To hold a wafer pod down, our load port turns a finger over a ledge in the pod's base and pulls. We need the finger, 300 a year.

Heights count from the dock plate's top, distances from the clamp's vertical axis. The finger sits on a 7.85 mm spindle with two flats 5.9 mm apart. The spindle's end is 5 mm up when raised, and the flats begin 2.5 mm up. An M3 thread lies on the axis further down, reached through the hollow spindle. The drive turns 90 degrees with 0.3 N m, then descends 2.5 mm. While turning, the finger must pass over a ledge 4 mm high with 1 mm to spare; once down, no part of it may touch the plate.

The ledge bears 18.5 mm from the axis. The clamp pulls with 129 N, but someone tugging at the pod can load the finger with 175 N. It rubs on the pod in a cleanroom, so nothing may flake off.

The finger has to pass over a 4 mm ledge and yet sit low on its spindle. Its body lies 3 mm above the plate, which leaves 0.5 mm after the 2.5 mm pull. The tip's underside is cut back by 2 mm over the last 13 mm, so it swings at 5 mm and clears the ledge by 1. Without that step it would strike the ledge.

A slot 6 mm wide and 2 mm deep takes the spindle's flats and carries the turning torque. One M3 screw, its head sunk into the top, holds the finger down.

That counterbore makes the weakest section, counted here as two walls of 2.75 x 7 mm. A tug of 175 N at 18.5 mm gives 3.2 N m and about 72 MPa there, against a yield of about 205 for 304 stainless steel. The 12 x 7 mm section is therefore strong enough.

It is milled, then tumbled and electropolished. Bare stainless steel has no coating to rub off on the pod.

The model, in FreeCAD:

```python
"""Clamp finger. Turns over the ledge of the pod's centre hold-down (SEMI E47.1) and draws the pod onto its pins.

Heights here count from the finger's underside, which lies 3 mm above the dock plate's top when raised.
"""

import FreeCAD as App
import Part
from FreeCAD import Vector

UP = Vector(0, 0, 1)
RIGHT = Vector(1, 0, 0)

CLEAR = {2: 2.4, 3: 3.4, 4: 4.5, 5: 5.5, 6: 6.6, 8: 9}
HEAD = {2: 3.8, 3: 5.5, 4: 7, 5: 8.5, 6: 10, 8: 13}
FINGER_W = 12
FINGER_H = 7
FINGER_Y = (-25, 8)
FINGER_RELIEF, FINGER_NOSE = ((FINGER_Y[0], -12), (0, 2)), (6, 2.5)
FINGER_SEAT = 2


def rounded(shape, y, radius):
    """Rounds the upright edges at y."""
    edges = [
        e for e in shape.Edges
        if e.BoundBox.ZLength > FINGER_H / 2 and abs(e.CenterOfMass.y - y) < 0.01
    ]
    return shape.makeFillet(radius, edges)


def across(points):
    """A prism over the whole width, from corners (y, z)."""
    corners = [Vector(-FINGER_W, y, z) for y, z in points]
    face = Part.Face(Part.makePolygon(corners + corners[:1]))
    return face.extrude(RIGHT * (2 * FINGER_W))


def slot(length, width, height):
    """An upright slot that is long in y, centred on the origin."""
    r = width / 2
    c = length / 2 - r
    wire = Part.Wire([
        Part.LineSegment(Vector(r, -c, 0), Vector(r, c, 0)).toShape(),
        Part.Arc(Vector(r, c, 0), Vector(0, c + r, 0), Vector(-r, c, 0)).toShape(),
        Part.LineSegment(Vector(-r, c, 0), Vector(-r, -c, 0)).toShape(),
        Part.Arc(Vector(-r, -c, 0), Vector(0, -c - r, 0), Vector(r, -c, 0)).toShape(),
    ])
    return Part.Face(wire).extrude(UP * height)


def drilled(shape, d, depth):
    return shape.cut(Part.makeCylinder(d / 2, depth, Vector(0, 0, FINGER_H), -UP))


def counterbored(shape, d, depth):
    shape = drilled(shape, CLEAR[d], depth)
    return drilled(shape, HEAD[d] + 1, d + 0.5)


tip, heel = FINGER_Y
part = Part.makeBox(FINGER_W, heel - tip, FINGER_H, Vector(-FINGER_W / 2, tip, 0))
part = rounded(part, tip, 2)
part = rounded(part, heel, 4)

(y0, y1), (z0, z1) = FINGER_RELIEF
part = part.cut(across([(y0, z0), (y1, z0), (y1, z1), (y0, z1)]))
part = part.cut(across([(tip, FINGER_H - FINGER_NOSE[1]), (tip + FINGER_NOSE[0], FINGER_H), (tip, FINGER_H)]))
part = part.cut(slot(12, 6, FINGER_SEAT))  # takes the spindle's flats
part = counterbored(part, 3, FINGER_H)

result = part.removeSplitter()
Part.show(result)
```
